When a camera slide is set up or has lost power, the technician moves it by turning its stepper motor from behind. The motor's rear shaft is 8 mm in diameter and stands 13 mm out of a 57 mm square body, and the part on it must not reach beyond that outline, because cables hang close by. It turns with the motor in normal running, must not slip at the motor's full 1 N m, and is gripped with the fingers; 160 are needed a year.

A plain disc does this job: 47 mm in diameter and 12 mm thick, turned from 6061 bar and anodised. It stays 5 mm inside the motor's outline all round. Even against the motor's full 1 N m, fingers at the rim need only 1 / 0.0235 = 43 N.

The bore is reamed to 8.03 mm, so the disc slides on by hand and still runs true. Set 2 mm clear of the motor, it covers the shaft's end by 1 mm.

An M4 set screw holds it, in a radial hole at nearly half the thickness. Only the inner part of the hole is threaded, up to 14 mm from the axis. Outside that it opens to 4.5 mm, so an 8 mm screw drops in quickly, sits deep below the rim and can't catch a finger or a cable. The outer edge has a 2 mm chamfer for the fingers, and the edge toward the motor 0.5 mm.

The model, in FreeCAD:

```python
"""Hand knob."""

import FreeCAD as App
import Part
from FreeCAD import Vector

LEAD_IN = 0.5
STEPPER_SHAFT = 8  # NEMA 23
KNOB_D = 47
KNOB_T = 12


def turned(*points):
    """Revolves a profile of (diameter, z) points about Z."""
    corners = [Vector(d / 2, 0, z) for d, z in points]
    profile = Part.Face(Part.makePolygon(corners + corners[:1]))
    return profile.revolve(Vector(0, 0, 0), Vector(0, 0, 1), 360)


knob = turned(
    (STEPPER_SHAFT + 0.03, 0),
    (KNOB_D - 1, 0),
    (KNOB_D, LEAD_IN),
    (KNOB_D, KNOB_T - 2),
    (KNOB_D - 4, KNOB_T),
    (STEPPER_SHAFT + 0.03, KNOB_T),
)
knob = knob.cut(Part.makeCylinder(4 / 2, 14, Vector(0, 0, KNOB_T / 2 - 0.5), Vector(1, 0, 0)))
knob = knob.cut(Part.makeCylinder(4.5 / 2, KNOB_D - 14, Vector(14, 0, KNOB_T / 2 - 0.5), Vector(1, 0, 0)))

result = knob.removeSplitter()
Part.show(result)
```
